A display stand has a 60 mm square steel column on a 6 mm base plate, and this beam stiffens the plate from the column's front face forward to the stand's front edge. It lies on a strip of the plate 76 mm wide; measured from the column's face, the back of a vertical front panel is 518.6 mm away and the plate's edge 527 mm, and any open end gets a plastic plug with a 4 mm head. When the stand is about to tip forward, the floor pushes up with about 550 N at that edge; it stands indoors, and we need two a year.

The worst bending is at the column: 550 N × 0.527 m = 290 N m. Square tube of 60 × 60 × 3 mm has a section modulus of about 11,700 mm³, so it sees 25 MPa even if the base plate helps with nothing. S235 yields at 235 MPa, so stiffness and welding matter more than strength.

The tube matches the column's width, and leaves 8 mm of plate on each side for the weld. A 3 mm wall is easy to weld to a 6 mm plate.

The length is 512.6 mm. That leaves 6 mm to the panel: 4 mm for the plug's head and 2 mm clear. It is stock tube with two square saw cuts and no holes, painted with the welded stand.

The model, in OpenSCAD:

```openscad
// Front beam, drawn upright: z = 0 is at the column's face, and z runs forward.

$fn = 96;

PITCH = 32;
SYSTEMS_Y = -635;
PANEL_Y = -900;
TUBE = 30;
COLUMN = 60;
COLUMN_WALL = 3;
CAP_T = 4;
HEAD_T = 8;
HEAD_Z = -345;
COLUMN_TOP_Y = SYSTEMS_Y * cos(PITCH) - (HEAD_Z - HEAD_T) * sin(PITCH);
BRACE_L = COLUMN_TOP_Y - COLUMN / 2 - PANEL_Y - TUBE;
FRONT_BEAM_L = BRACE_L + TUBE - CAP_T - 2;
size = COLUMN;
wall = COLUMN_WALL;
length = FRONT_BEAM_L;

module rounded_square(size, r) {
    offset(r = r)
        square(size - 2 * r, center = true);
}

linear_extrude(height = length)
    difference() {
        rounded_square(size, 2 * wall);
        rounded_square(size - 2 * wall, wall);
    }
```
